- Holds the lower end of a vertical ball screw, and the foot of the mast that carries its guide rail, true to each other.
- Datum: the screw's axis at the underside of a 4 mm deck. The part hangs below it.
- Deck: 23 mm hole on the axis; 4.5 mm holes at (±20, ±20), (-69, -4) and (-69, 18); a 32 x 22 mm window through which the mast passes.
- Two angular contact bearings, 12 x 28 x 8, stacked directly under the deck. A nut below draws them tight on the screw: its 17 mm nose is 5 mm long, and its hexagon, 19 mm across flats, follows below that.
- Mast: 30 x 20 mm foot, centred at (-46, 7) at height 0. M5 threads at (-53, 10.5) and (-39, 3.5); 4 mm dowels at (-56, 2) and (-36, 12).
- Motor bell below: 52 mm bore, 4.5 mm holes on a 58 mm square.
- Thrust: 300 N up or down, returned through the mast.
- 30 a year.

Screw and rail must run parallel, so one piece of 6061 plate carries both. The bearing seat, the mast's foot and the dowel holes are milled in a single set-up.

The body is 68 mm square and 18 mm thick, with an arm 36 mm wide under the mast. The 28 mm seat is 16 mm deep, exactly the two bearings. The deck's smaller hole closes it above and a 23.5 mm bore leaves a shoulder below. A 2 mm spigot centres the motor bell and thickens that shoulder to 4 mm.

If the arm took the whole thrust alone, it would see 300 × 46 = 13.8 N m. At its weakest section, across a mast screw's counterbore and a dowel hole, that is at most 13 800 / (22.5 × 18² / 6) = 11 MPa. The dowels press into this part and slide into the mast.

The part in FreeCAD (millimetres):

```python
"""Lift housing. Drawn about the ball screw, with z = 0 at the body's underside, 18 below the deck's. It holds two angular contact bearings, the mast stands on its arm, and its spigot centres the motor's bell."""

import FreeCAD as App
import Part
from FreeCAD import Vector

PITCH = {3: 0.5, 4: 0.7, 5: 0.8, 6: 1.0}
CLEAR = {3: 3.4, 4: 4.5, 5: 5.5, 6: 6.6}
HEAD_POCKET = {4: (8, 4.5), 5: (9.5, 5.5), 6: (11, 6.5)}  # counterbores for ISO 4762 heads
LEAD_IN = 0.5
PRESS = 0.02  # by which a hole is under the dowel that is pressed into it; with retaining compound
DOWEL_D = 4
DOWEL_TIGHT = DOWEL_D - PRESS
POST_W = 120
POST_Y = -55
CARRIAGE_T = 10
CARRIAGE_Y = POST_Y + POST_W / 2
GUIDE_X = -24
GUIDE_H = 24
SEAT = 1
SEAT_PLAY = 0.05
SEAT_Y = CARRIAGE_Y + CARRIAGE_T - SEAT
RAIL_Y = SEAT_Y + GUIDE_H
MAST_T = 20
MAST_Y = RAIL_Y - SEAT + MAST_T / 2
MAST_END_SCREWS, MAST_END_DOWELS = [(-7, 3.5), (7, -3.5)], [(-10, -5), (10, 5)]
SCREW_X = 22
SCREW_Y = 40
HOUSING_W, HOUSING_H, HOUSING_HOLES, HOUSING_ARM_W, HOUSING_ARM_END = 68, 18, 40, 36, 30  # its arm carries the mast
BELL_ROOM = 52
BELL_HOLES = 58
BELL_SPIGOT = 2
LIFT_BEARING = (12, 28, 8)
UP = Vector(0, 0, 1)
DOWN = Vector(0, 0, -1)
SIDES = (-1, 1)


def corners(half_x, half_y, x=0, y=0):
    return [(x + i * half_x, y + j * half_y) for i in SIDES for j in SIDES]


def square(pitch, x=0, y=0):
    return corners(pitch / 2, pitch / 2, x, y)


def drilled(diameter, depth, places, way=UP):
    """Cutters for holes that open the given way."""
    return [Part.makeCylinder(diameter / 2, depth, place, -way) for place in places]


def sunk(diameter, depth, places, way=UP):
    """A 90 degree cone that opens to the diameter."""
    return [Part.makeCone(diameter / 2, diameter / 2 - depth, depth, place, -way) for place in places]


def seat(diameter, depth, places):
    """A bore with a lead-in."""
    return drilled(diameter, depth, places) + sunk(diameter + 2 * LEAD_IN, LEAD_IN, places)


def tapped(size, depth, places, way=UP):
    """A blind thread, drilled three pitches deeper."""
    return drilled(size, depth, places, way) + drilled(size - PITCH[size], depth + 3 * PITCH[size], places, way)


def counterbored(size, depth, places, way=UP):
    pocket_d, pocket_depth = HEAD_POCKET[size]
    return drilled(CLEAR[size], depth, places, way) + drilled(pocket_d, pocket_depth, places, way)


MAST_SCREWS, MAST_DOWELS = ([(GUIDE_X + x, MAST_Y + y) for x, y in points] for points in (MAST_END_SCREWS, MAST_END_DOWELS))
HOUSING_SCREWS = square(HOUSING_HOLES, SCREW_X, SCREW_Y) + [(GUIDE_X - HOUSING_ARM_END + 7, MAST_Y + i * (HOUSING_ARM_W / 2 - 7)) for i in SIDES]


def about_screw(points, z):
    return [Vector(x - SCREW_X, y - SCREW_Y, z) for x, y in points]


top, end = Vector(0, 0, HOUSING_H), GUIDE_X - HOUSING_ARM_END - SCREW_X

body = Part.makeBox(HOUSING_W, HOUSING_W, HOUSING_H, Vector(-HOUSING_W / 2, -HOUSING_W / 2, 0))
arm = Part.makeBox(-end, HOUSING_ARM_W, HOUSING_H, Vector(end, MAST_Y - SCREW_Y - HOUSING_ARM_W / 2, 0))
housing = body.fuse(arm).removeSplitter()
upright = [e for e in housing.Edges if abs(e.CenterOfMass.z - HOUSING_H / 2) < 1e-3]
housing = housing.makeFillet(4.2, upright)

spigot = Part.makeCylinder((BELL_ROOM - SEAT_PLAY) / 2, BELL_SPIGOT, Vector(0, 0, -BELL_SPIGOT))
housing = housing.fuse(spigot).removeSplitter()

cutters = seat(LIFT_BEARING[1], 2 * LIFT_BEARING[2], [top])
cutters += drilled(LIFT_BEARING[1] - 4.5, HOUSING_H + BELL_SPIGOT, [top])
cutters += tapped(4, 10, about_screw(HOUSING_SCREWS, HOUSING_H))
cutters += tapped(4, 10, [Vector(x, y, 0) for x, y in square(BELL_HOLES)], DOWN)
cutters += counterbored(5, HOUSING_H, about_screw(MAST_SCREWS, 0), DOWN)
cutters += drilled(DOWEL_TIGHT, HOUSING_H, about_screw(MAST_DOWELS, HOUSING_H))
for cutter in cutters:
    housing = housing.cut(cutter)

result = housing.removeSplitter()
Part.show(result)
```
